Where two cable guide tubes enter a sunroof rail, something must line them up with the rail's channels and also stop the pane's front shoe when the roof closes. Sizes run outward from the rail's inner face, up from the underside of its track and forward from the rear face of a window cut in the rail. The tubes are 6 mm across, centred 16 mm out at heights 9.5 and 17.5 mm, and straight for their last 21.7 mm. The window spans heights 4.5 to 25 mm, with corners of 3 mm radius and open track above it to 30 mm, and leaves the rail's outer wall standing 19 mm out. That wall is 2 mm thick and has a 4.5 mm hole, 25.5 mm up and 5 mm forward, for a 4.2 mm tapping screw 16 mm long. The shoe, 3.25 to 11.75 mm out, arrives at the window's rear face with up to 483 N. Both rails use the same part: 60,000 yearly.

A block 10 mm long fills the rail's width and stands flush with the window's rear face, so the shoe meets it at closed. PA6-GF30 is stiff enough for the stop and takes a tapping screw; moulding suits the slots.

The tubes lie in two 6.1 mm slots open toward the outer wall. The block slips over them sideways from inside the rail, and the wall then closes the slots. The block reaches from height 4.6 to 29.6 mm, which leaves room for the screw above the upper tube. Its pilot hole is 3 mm, widening slightly toward the wall for draft.

Round the screw the block is solid. Below that it is cored from the inner face to walls of about 2.2 mm, so that it cools evenly. The screw takes the stop's push in shear. As the shoe pushes 11.5 mm from the wall and the block's edge is 5 mm from the screw, it is also pulled with up to 483 x 11.5 / 5 = 1,110 N. Over 14 mm of thread that is about 6 MPa, which PA6-GF30 bears easily. Front and back are alike, so the block fits either rail.

The model, in FreeCAD:

```python
"""Tube block. Lines two guide tubes up with their channels and holds them to the rail's outer wall; the front shoe closes against it.

X runs outward from the rail's inner face and Z up from the underside of its track. Y runs rearward from the block's mid-length, 5 mm forward of the window's rear face.
"""

import math

import FreeCAD as App
import Part
from FreeCAD import Vector

PLAY = 0.2
FINE_DRAFT = 0.6
RAIL_W = 21
RAIL_H, RAIL_T = 32, 2
CABLE_U = 16
CABLE_Z = (9.5, 17.5)
WINDOW_Z = (4.5, 25)
WINDOW_R = 3
SHOE_RIM = 2.2
BOSS_D = 8.5
PILOT_D = 3
TUBE_D = 6
BLOCK_L, BLOCK_Z, BLOCK_SCREW_Z = 10, (WINDOW_Z[0] + PLAY / 2, RAIL_H - RAIL_T - 2 * PLAY), 25.5


def rounded_rect(x, width, low, high, radius):
    y = width / 2 - radius
    bottom, top = low + radius, high - radius
    arcs = []
    for i, (cy, cz) in enumerate([(y, top), (-y, top), (-y, bottom), (y, bottom)]):
        points = []
        for degrees in (90 * i, 90 * i + 45, 90 * i + 90):
            a = math.radians(degrees)
            points.append(Vector(x, cy + radius * math.cos(a), cz + radius * math.sin(a)))
        arcs.append(points)
    edges = []
    for i, points in enumerate(arcs):
        edges.append(Part.Arc(*points).toShape())
        edges.append(Part.LineSegment(points[2], arcs[(i + 1) % 4][0]).toShape())
    return Part.Wire(edges)


def drafted_block(x_start, x_end, width, low, high, radius):
    """Rounded block along X that narrows by FINE_DRAFT from x_start to x_end."""
    inset = abs(x_end - x_start) * math.tan(math.radians(FINE_DRAFT))
    start = rounded_rect(x_start, width, low, high, radius)
    end = rounded_rect(x_end, width - 2 * inset, low + inset, high - inset, radius - inset)
    return Part.makeLoft([start, end], True, True)


def tube_block_body():
    outer = RAIL_W - RAIL_T
    body = drafted_block(outer, PLAY, BLOCK_L, BLOCK_Z[0], BLOCK_Z[1], WINDOW_R)
    low, high = BLOCK_Z[0] + SHOE_RIM, BLOCK_SCREW_Z - BOSS_D / 2
    pocket = drafted_block(PLAY, CABLE_U - TUBE_D / 2 - SHOE_RIM, BLOCK_L - 2 * SHOE_RIM, low, high, 1)
    return body.cut(pocket)


def tube_slot(z):
    """Round-bottomed channel for one tube, open towards the rail's outer wall."""
    r = (TUBE_D + 0.1) / 2
    top = Vector(CABLE_U, -BLOCK_L, z + r)
    bottom = Vector(CABLE_U, -BLOCK_L, z - r)
    arc = Part.Arc(top, Vector(CABLE_U - r, -BLOCK_L, z), bottom).toShape()
    out = Vector(TUBE_D, 0, 0)
    sides = Part.makePolygon([bottom, bottom + out, top + out, top])
    return Part.Face(Part.Wire([arc] + sides.Edges)).extrude(Vector(0, 2 * BLOCK_L, 0))


tubes = [tube_slot(z) for z in CABLE_Z]
pilot = Part.makeCone(
    PILOT_D / 2,
    PILOT_D / 2 + RAIL_W * math.tan(math.radians(FINE_DRAFT)),
    RAIL_W,
    Vector(0, 0, BLOCK_SCREW_Z),
    Vector(1, 0, 0),
)

result = tube_block_body()
for tool in tubes + [pilot]:
    result = result.cut(tool)
Part.show(result)
```
